- Joins a rubber tyre to a small gearmotor on an indoor robot; 40,000 a year.
- Datum: the gearbox's front face, outward positive, mm.
- Shaft: 3 diameter, +0/−0.05, 10 long, with a flat that leaves 2.5. The flat starts at 1. A bush 4 across stands out 0.6.
- The gearbox, 12 x 10 in section, may reach into the wheel.
- Tyre: its middle plane lies at 4. Inside are seats 31 across when free, which must be stretched by 1, between two lips 12 apart with a 29.5 opening.
- Torque: 0.045 N m steady, 0.12 N m when a child holds the wheel. Each wheel carries about 2 N.
- The wheel goes on by a push along the shaft and must stay on in play, without extra parts.

The tyre fixes the outside: a drum 12 mm wide, 32.25 mm across at the open end and 32 mm at the face. If it were 32 mm at the open end, the draft would narrow it to 31.77 mm at the outer seat, which would be stretched by 0.77 mm and not by the 1 mm needed. The larger drum is 32.02 mm there and stretches that seat by 1.02 mm; the inner seat is stretched by 1.25 mm, which rubber takes easily. The rest is a moulded ABS cup with walls of 1.6 to 2 mm, open toward the motor so that the gearbox enters it by 2 mm.

A 6 mm boss holds the D bore for 9 mm, the length of the shaft's flat, and ends 0.4 mm short of the bush. Two lands in the bore stand 2.9 mm apart, 0.05 to 0.10 mm closer than the shaft is thick. A 1 mm slit through boss and face lets them spring, so they grip without splitting the boss. The six ribs behind the face are only 1.5 mm high and leave the boss free to open.

The flat takes the torque. At 120 N mm its edge pressure is 3 × 120 / (8.5 × 1.12²) = 34 MPa, close to what ABS bears, but only while the wheel is held. Steady running gives 13 MPa.

Walls have 0.6° draft. The lands need gauging on the first mouldings.

CAD program (build123d, mm):

```python
"""Wheel hub. The origin lies on the axle in the drum's middle plane, 4 mm outward of the gearbox's front face; +z points outward."""

import math
from build123d import *

CUT = Mode.SUBTRACT
DRAFT = 0.6  # degrees, on moulded walls
LEAN = math.tan(math.radians(DRAFT))
LEAD_IN, ROOT_R = 0.3, 0.5
HUB_D, HUB_W, HUB_WALL = 32.25, 12, 1.8  # across the open end; the draft leaves 32 at the face, so that the tyre's outer seat is stretched by 1 too
HUB_BOSS_D, HUB_TEETH, HUB_TEETH_R = 6, 12, 11.3
HUB_RIBS, HUB_RIB_H = 6, 1.5  # low, so that the boss stands free
HUB_SLIT_W, HUB_SLIT_R = 1, 9.3  # the slit through boss and face lets the bore spring
HUB_GRIP = 0.1  # two lands in the D bore, one on each side of the slit, stand this much closer than the shaft is thick, within 0.05
SHAFT_D, SHAFT_FLAT, SHAFT_L, SHAFT_ROUND_L = 3, 2.5, 10, 1


def d_bore():
    """For the N20's D shaft, 3 -0.05, with its flat toward -y. The flat drives; the lands spread the slit and keep the wheel on."""
    with BuildSketch() as section:
        Circle(SHAFT_D / 2)
        with Locations((0, SHAFT_D / 2 - SHAFT_FLAT)):
            Rectangle(SHAFT_D - HUB_GRIP, SHAFT_D, align=(Align.CENTER, Align.MIN), mode=Mode.INTERSECT)
    return section.sketch


def hub_outside():
    """The drum and its dished face, still solid."""
    r, face, dish = HUB_D / 2, HUB_W / 2, 0.4
    with BuildPart() as drum:
        with BuildSketch(Plane.XZ) as half:
            Polygon((0, -face), (r, -face), (r - HUB_W * LEAN, face), (12.8, face), (12, face - dish), (4.4, face - dish), (3.8, face), (0, face), align=None)
            fillet(half.vertices().group_by(Axis.Y)[-1].sort_by(Axis.X)[-1], 0.8)
        revolve(axis=Axis.Z)
    return drum.part


floor = HUB_W / 2 - HUB_WALL - 0.2
boss_end = HUB_W / 2 - SHAFT_L + SHAFT_ROUND_L  # stops on the end of the shaft's flat
inside_r = HUB_D / 2 - HUB_WALL
with BuildPart() as hub:
    add(hub_outside())
    with BuildSketch(Plane.XY.offset(-HUB_W / 2)):
        Circle(inside_r)
    extrude(amount=floor + HUB_W / 2, taper=DRAFT, mode=CUT)
    fillet(hub.edges().filter_by_position(Axis.Z, floor - 0.01, floor + 0.01), ROOT_R)
    with BuildSketch(Plane.XY.offset(floor)):
        with PolarLocations((HUB_TEETH_R + inside_r + 0.5) / 2, HUB_TEETH):
            Rectangle(inside_r + 0.5 - HUB_TEETH_R, 1.4)
    extrude(amount=-floor - HUB_W / 2, taper=DRAFT)
    with BuildSketch(Plane.XY.offset(floor)):
        with PolarLocations(HUB_TEETH_R / 2 + 1.5, HUB_RIBS):
            Rectangle(HUB_TEETH_R - 1, 1.1)
    extrude(amount=-HUB_RIB_H, taper=DRAFT)
    with BuildSketch(Plane.XY.offset(floor)):
        Circle(HUB_BOSS_D / 2)
    extrude(amount=boss_end - floor, taper=DRAFT)
    extrude(d_bore(), amount=HUB_W, both=True, mode=CUT)
    chamfer(hub.faces().filter_by(Plane.XY).filter_by_position(Axis.Z, boss_end - 0.01, boss_end + 0.01)[0].inner_wires()[0].edges(), LEAD_IN)
    with BuildSketch(Plane.XY.offset(HUB_W / 2)):
        with Locations((0, HUB_SLIT_R / 2)):
            SlotOverall(HUB_SLIT_R, HUB_SLIT_W, rotation=90)
    extrude(amount=boss_end - HUB_W / 2, taper=-DRAFT, mode=CUT)

result = hub.part
```
